Two wings of a 3.65 kg drone stand 420 mm apart, joined by a fin that is glued together from two halves round its spars. This is the half on the +x side. Crews also lift the aircraft, 36 N, by the middle of the fin's leading edge.

Datum: floor, midway between the wings; y from lower to upper wing, z to the nose.
- Fin chord 380, 10% thick. Trailing edge z = 20 at y = -212 and z = 40 at y = 232.
- The lower end rests on a pod at y = -183, up to z = 150. Ahead of that it passes through a slot in the pod's 4 mm lids, whose tops lie at y = -162 at z = 195, -157 at 260 and -155 at 440. The battery bay below must stay free.
- The upper end meets a pod at y = 207 at z = 113, at 181 at z = 195, and at 172 from z = 250 to 440.
- Both pods' tails end at z = 113; the fin runs on behind them.
- 12 mm spars along y at z = 242 and 320, and an 18 mm cable way at z = 206, all centred on the joint.

50 a year.

The half is a flat-backed slab under 20 mm thick, needed 50 times a year. That suits routing from foam block, worked from both sides, and saves a large mould.

Weight is removed from the glue face by three pockets, each 105 mm long, with 4 mm webs between them. Their floors step down in 1 mm terraces to a depth of 17 mm. The steps follow the curved outside and leave at least 2 mm of wall, and a flat cutter can make them.

A hand would dent 2 mm of foam, so the middle pocket keeps at least 6 mm over the first 110 mm behind the leading edge.

The spars lie in half-round grooves of 12.2 mm, glued at the webs and ends. The cable way is straight, so leads can be drawn through later. Over the bay the lower end stops about level with the lids' inner side, which leaves room for the battery.

The part in CadQuery (millimetres):

```python
"""Fin half right."""

import cadquery as cq

GAP = 420  # between the chord planes of the two wings
NEAR, FAR = -GAP / 2, GAP / 2
BOND = 0.2
TRAILING = 3  # thickness of every trailing edge
FRONT_SPAR_Z, REAR_SPAR_Z = 320, 242
TAIL = 113
NOSE_SEAM = 494
KEEL = [(TAIL - 5, -1.5), (195, -29), (250, -38), (440, -38), (NOSE_SEAM + 2, -34)]  # (z, y): floor of the upper pod's seat for the fin, y from the wing's chord plane
DECK = 27  # where the lids meet the lower pod, from the wing's chord plane
FIN_CHORD, FIN_RATIO = 380, 0.1
FIN_ENDS = ((NEAR - 2, 20), (FAR + 22, 40))  # (y, z) of its trailing edge at each end
FIN_RAKE = (FIN_ENDS[1][1] - FIN_ENDS[0][1]) / (FIN_ENDS[1][0] - FIN_ENDS[0][0])
FIN_STEP_Z = TAIL - 4
FIN_CORNER = 3.5
FIN_ARCH = [(440, 52), (260, 47), (195, 41), (150, DECK)]  # (z, y): its lower end follows the lids, which leaves room for fingers and for the battery
FIN_SPAR_D = 12
FIN_BAYS, FIN_BAY_L, FIN_WALL = (-103, 6, 115), 105, 2  # y and length of the pockets in each half, and the least wall over them
FIN_TERRACES, FIN_POCKET_R = range(2, 18), 6.5  # depths of their stepped floors
FIN_NOSE_L, FIN_NOSE_WALLS = 110, (FIN_WALL, 6, FIN_WALL)  # each pocket's wall behind the leading edge: a hand lifts the aircraft over the middle one
HARNESS_D, HARNESS_Z = 18, 206  # a straight way, through which a rod draws each lead with its plug, the widest 14 x 4


def middle(pair):
    return (pair[0] + pair[1]) / 2


def span(pair):
    return pair[1] - pair[0]


def half_thickness(s, chord, ratio):
    """NACA four-digit thickness at the share s of the chord, opened to a blunt trailing edge."""
    return 5 * ratio * chord * (0.2969 * s ** 0.5 - 0.126 * s - 0.3516 * s ** 2 + 0.2843 * s ** 3 - 0.1036 * s ** 4) + TRAILING / 2 * s ** 0.5


def foil(lead, trail, ratio):
    """(height, z) round an aerofoil: from the trailing edge over the back to the nose, and back along the belly."""
    chord, shares = lead - trail, [(k / 12) ** 2 for k in range(13)]
    stations = [(s, 1) for s in reversed(shares)] + [(s, -1) for s in shares[1:]]
    return [(side * half_thickness(s, chord, ratio), lead - s * chord) for s, side in stations]


def foil_wire(points):
    points = [cq.Vector(*p) for p in points]
    return cq.Wire.assembleEdges([
        cq.Edge.makeSpline(points, parameters=list(range(len(points)))),
        cq.Edge.makeLine(points[-1], points[0]),
    ])


def fin_trail(y):
    return FIN_ENDS[0][1] + (y - FIN_ENDS[0][0]) * FIN_RAKE


def fin_section(y):
    """(x, z) round the fin at y in the whole aircraft."""
    return foil(fin_trail(y) + FIN_CHORD, fin_trail(y), FIN_RATIO)


def fin_ways():
    """(z, diameter) of what runs along the fin: its spars and the harness."""
    return [(z, FIN_SPAR_D + BOND) for z in (FRONT_SPAR_Z, REAR_SPAR_Z)] + [(HARNESS_Z, HARNESS_D)]


def fin_outline(thickness):
    """(y, z) round the fin: it stands on the near pod's deck and arches over its bay, follows the far pod's keel, and runs on behind both tails."""
    (near, _), (far, _) = FIN_ENDS
    (z0, y0), (z1, y1) = KEEL[:2]
    keel_end = FAR + y0 + (y1 - y0) * (FIN_STEP_Z - z0) / (z1 - z0)
    points = [
        (near, 0), (far, 0), (far, FIN_STEP_Z), (keel_end, FIN_STEP_Z),
        *[(FAR + y, z) for z, y in KEEL[1:4]],
        *[(NEAR + y, z) for z, y in FIN_ARCH],
        (NEAR + DECK, FIN_STEP_Z), (near, FIN_STEP_Z),
    ]
    return (
        cq.Workplane("YZ")
        .polyline(points)
        .close()
        .extrude(thickness)
        .edges("|X")
        .filter(lambda e: abs(e.Center().z - FIN_STEP_Z) < 0.01 and near + 1 < e.Center().y < far - 1)
        .fillet(FIN_CORNER)
    )


def fin_terrace(depth, nose_wall):
    """Between which distances from the trailing edge a pocket of this depth leaves the fin its wall."""
    ahead = [v for v in range(FIN_CHORD) if half_thickness(1 - v / FIN_CHORD, FIN_CHORD, FIN_RATIO) >= depth + (nose_wall if v > FIN_CHORD - FIN_NOSE_L else FIN_WALL)]
    return ahead[0] + 3, ahead[-1] - 5


def make_fin_half_right():
    start = NEAR - 10
    section = cq.Face.makeFromWires(foil_wire([(x, start, z) for x, z in fin_section(start)]))
    blade = cq.Solid.extrudeLinear(section, cq.Vector(0, 1, FIN_RAKE) * (GAP + 50))
    fin = cq.Workplane(obj=blade).intersect(fin_outline(30))
    for z, d in fin_ways():
        fin = fin.cut(cq.Workplane("XZ", origin=(0, 0, z)).circle(d / 2).extrude(GAP, both=True))
    for bay, nose_wall in zip(FIN_BAYS, FIN_NOSE_WALLS):
        for depth in FIN_TERRACES:
            reach = fin_terrace(depth, nose_wall)
            pocket = (
                cq.Workplane("YZ", origin=(0, bay, fin_trail(bay) + middle(reach)))
                .rect(FIN_BAY_L, span(reach))
                .extrude(depth)
                .edges("|X")
                .fillet(FIN_POCKET_R)
            )
            fin = fin.cut(pocket)
    return fin


result = make_fin_half_right()
```
